This box closes the back of a robot's base and takes its floor cables. Measure back from the base's rear face, up from the floor, sideways from the middle.

- Base: four M10 threads at ±145, heights 62 and 112, across a 1.6 mm gasket gap. A cable grommet's neck, 210 × 63 and 7 long, sits in your front wall, centred at height 81.5.
- Connector panel: 428 × 161, seat 205 back, centred at height 106.5; eight M6 × 14 screws at ±68 and ±202, heights 37 and 176, through 4.6 mm of panel and gap. Its sockets stand 17 proud.
- Lid: 3 mm sheet on a 1.6 mm gap, seat at height 203, M5 screws.
- Inside, at height 36: boards of 110 × 130 and 70 × 130 on six M3 screws each; a battery clip and an earth terminal on one M6 each.

IP67; forklifts pass close by. Stay within 290 back and 600 wide. 300 a year.

Three sealing faces, fourteen screw posts and a knock-resistant shell in one piece point to a casting. At 300 a year that means sand, in aluminium A356. Only the rim, the posts, the panel's seat and the front face are milled.

Left as cast, the front face wouldn't hold IP67: over the gasket's 330 mm, sand can leave it about 1 mm out of flat, and the 2 mm rubber gasket gives only 0.4 mm. So the front wall is cast with 3 mm of stock outside and milled back to 1.6 mm behind the base. The base's rear face is as cast too, and the joint won't hold IP67 until that is flat as well: the base's designer is asked for the same 3 mm of stock there, milled back to where the face stands now.

The front wall is 7 mm, as the grommet's neck asks, and so is the floor; the sides are 10 mm. The rear wall is 18 mm, so that the panel's M6 holes end blind about 3 mm short of the inside and cannot leak. For the same reason the walls thicken to a rim of 20 mm or more under the lid, which takes twelve M5 threads.

The posts grow from the floor to height 36, with a chill or riser at each, since they are thicker than the floor round them. Both side walls run on past the panel as cheeks, to 227 mm back at the bottom and 258 at the top. The bare sockets end at about 227, just inside the cheeks' edges; plugs in use stand out beyond them. So the box doesn't guard the plugs from forklifts, and cheeks run out to the 290 limit would gain only 60 mm at the sockets' height, too little for a power plug and its cable's bend. The guard therefore belongs on the floor: the designer of the robot's cell is asked for a U-shaped steel rail, bolted down round the plugs, with a gap under it for their cables. It must be in place before the robot is used. At least 200 mm high, it tops the panel; 600 wide inside, it clears the box by 50 on each side, and its ends run forward beside the cheeks. Its back stands 600 behind the base: plugs and their cables' bend take about 250 beyond the sockets' 227, which leaves about 120 for the rail to give when it is hit.

CAD program (CadQuery, mm):

```python
"""Connection box. x runs forward from the robot's first axis: the base's rear face is at x = -385, and back is -x. y = 0 is the middle, z = 0 the floor."""

import math
import cadquery as cq

PITCH = {3: 0.5, 5: 0.8, 6: 1}
CLEARANCE = {10: 11}


def grid(us, vs):
    return [(u, v) for u in us for v in vs]


STOCK = 3  # on every machined face of a casting
BOX_GASKET = 1.6
CELL_CLIP = (26, 22)
LUG_THICK = 1
REAR_FACE = -385
SHEET = 3
BOX_FRONT, BOX_REAR, BOX_HALF, BOX_Z, BOX_WALL = REAR_FACE - BOX_GASKET, -590, 250, (15, 203), 7
BOX_CHEEK = [(-580, BOX_Z[0]), (-580, BOX_Z[1] + STOCK), (-643, BOX_Z[1] + STOCK), (-617, 155), (-612, BOX_Z[0])]
BOX_RIM, BOX_REAR_WALL = 20, 18
GROMMET_WINDOW = ((-104, 51), (104, 112))
BOX_WINDOW = ((-190, 48), (190, 165))
BOX_SCREWS = grid((-145, 145), (62, 112))
LID_SCREWS = grid((-580, -400), (-165, -55, 55, 165)) + grid((-560, -460), (-237, 237))
PANEL = ((-214, 26), (214, 187))
PANEL_SCREWS = grid((-202, -68, 68, 202), (37, 176))
BOARD, BOARD_Z, POST_R = 1.6, 36, 6
MEASURING_BOARD, MEASURING_AT = (110, 130), (-490, -150)
BRAKE_BOARD, BRAKE_AT = (70, 130), (-480, 140)
BOARD_EDGE = 5
CELL_AT = (-545, -20)


def board_holes(size, centre=(0, 0)):
    return [(centre[0] + u * (size[0] / 2 - BOARD_EDGE), centre[1] + v * (size[1] / 2 - BOARD_EDGE)) for u, v in grid((-1, 1), (-1, 0, 1))]


BOARD_SCREWS = board_holes(MEASURING_BOARD, MEASURING_AT) + board_holes(BRAKE_BOARD, BRAKE_AT)
CELL_SCREW = [(CELL_AT[0] + CELL_CLIP[1], CELL_AT[1])]
EARTH_SCREW = [(-490, 30)]
POSTS = {**dict.fromkeys(BOARD_SCREWS, POST_R), **dict.fromkeys(CELL_SCREW + EARTH_SCREW, POST_R + 2)}


def plan(level, rear, front, half, rear_r, front_r):
    """A rectangle across z, with one radius at its rear corners and another at its front corners."""
    return (
        cq.Workplane("XY", origin=(0, 0, level))
        .moveTo(rear + rear_r, -half)
        .lineTo(front - front_r, -half)
        .tangentArcPoint((front, -half + front_r), relative=False)
        .lineTo(front, half - front_r)
        .tangentArcPoint((front - front_r, half), relative=False)
        .lineTo(rear + rear_r, half)
        .tangentArcPoint((rear, half - rear_r), relative=False)
        .lineTo(rear, -half + rear_r)
        .tangentArcPoint((rear + rear_r, -half), relative=False)
        .close()
    )


def window(low, high, r, start, end):
    """A rounded opening between two corners (y, z), from x = start to end."""
    return (
        cq.Workplane("YZ", origin=(start, (low[0] + high[0]) / 2, (low[1] + high[1]) / 2))
        .rect(high[0] - low[0], high[1] - low[1])
        .extrude(end - start)
        .edges("|X")
        .fillet(r)
    )


def tapped(plane, spots, d, length, grip):
    """Tapped holes for screws that reach through a grip of plates: thread, core and drill tip."""
    r, core = d / 2, round(d - PITCH[d] + 0.01, 1) / 2
    deep = length - grip + 2 * PITCH[d]
    drilled = deep + 2 * PITCH[d]
    tip = drilled + core * math.tan(math.radians(31))
    hole = (
        cq.Workplane("XZ")
        .polyline([(0, 0), (r, 0), (r, -deep), (core, -deep), (core, -drilled), (0, -tip)])
        .close()
        .revolve(360, (0, 0, 0), (0, 1, 0))
        .val()
    )
    return cq.Workplane(plane).pushPoints(spots).eachpoint(lambda loc: hole.moved(loc), useLocalCoordinates=True)


# the room inside, narrower at the rim, with the posts left standing
inside = (BOX_REAR + BOX_REAR_WALL, BOX_FRONT - BOX_WALL, BOX_HALF - BOX_WALL - STOCK, 3, 45)
rim = (BOX_REAR + BOX_RIM, BOX_FRONT - BOX_RIM - STOCK, BOX_HALF - BOX_RIM - STOCK, 3, 32)
sections = [(BOX_Z[0] + BOX_WALL, inside), (BOX_Z[1] - 28, inside), (BOX_Z[1] - 15, rim), (BOX_Z[1] + 10, rim)]
room = cq.Workplane(obj=cq.Solid.makeLoft([plan(level, *sizes).val() for level, sizes in sections], True))

draft = math.tan(math.radians(2))
for spot, r in POSTS.items():
    post = cq.Solid.makeCone(
        r + (BOARD_Z + STOCK - BOX_Z[0]) * draft,
        r + STOCK * draft,
        BOARD_Z - BOX_Z[0],
        cq.Vector(spot[0], spot[1], BOX_Z[0]),
    )
    room = room.cut(cq.Workplane(obj=post))

# the casting
cheek = (
    cq.Workplane("XZ", origin=(0, BOX_HALF, 0))
    .polyline(BOX_CHEEK)
    .close()
    .extrude(BOX_WALL)
    .edges(cq.selectors.NearestToPointSelector((-617, BOX_HALF - BOX_WALL / 2, 155)))
    .fillet(20)
    .edges(cq.selectors.NearestToPointSelector((-612, BOX_HALF - BOX_WALL / 2, BOX_Z[0])))
    .fillet(4)
)
casting = (
    plan(BOX_Z[0], BOX_REAR - STOCK, BOX_FRONT, BOX_HALF, 8, 55)
    .extrude(BOX_Z[1] + STOCK - BOX_Z[0])
    .union(cheek)
    .union(cheek.mirror("XZ"))
    .cut(room)
    .cut(window(*GROMMET_WINDOW, 10, BOX_FRONT - 30, BOX_FRONT + 10))
    .cut(window(*BOX_WINDOW, 15, BOX_REAR - 10, BOX_REAR + 30))
)

# milled faces: the top, and the panel's seat at the rear
top = cq.Workplane("XY", origin=(-515, 0, BOX_Z[1])).rect(290, 540).extrude(6)
seat = cq.Workplane("YZ", origin=(BOX_REAR, 0, 110)).rect(PANEL[1][0] - PANEL[0][0] + 8, 220).extrude(-6)
piece = casting.cut(top).cut(seat)

# holes
lid_plane = cq.Plane(origin=(0, 0, BOX_Z[1]), xDir=(1, 0, 0), normal=(0, 0, 1))
post_plane = cq.Plane(origin=(0, 0, BOARD_Z), xDir=(1, 0, 0), normal=(0, 0, 1))
panel_plane = cq.Plane(origin=(BOX_REAR, 0, 0), xDir=(0, -1, 0), normal=(-1, 0, 0))
clear = (
    cq.Workplane("YZ", origin=(BOX_FRONT - BOX_WALL, 0, 0))
    .pushPoints(BOX_SCREWS)
    .circle(CLEARANCE[10] / 2)
    .extrude(BOX_WALL + BOX_GASKET)
)
result = (
    piece
    .cut(tapped(lid_plane, LID_SCREWS, 5, 12, SHEET + BOX_GASKET))
    .cut(tapped(post_plane, BOARD_SCREWS, 3, 8, BOARD))
    .cut(tapped(post_plane, CELL_SCREW, 6, 10, 2))
    .cut(tapped(post_plane, EARTH_SCREW, 6, 12, 2 * LUG_THICK))
    .cut(tapped(panel_plane, PANEL_SCREWS, 6, 14, SHEET + BOX_GASKET))
    .cut(clear)
)
```
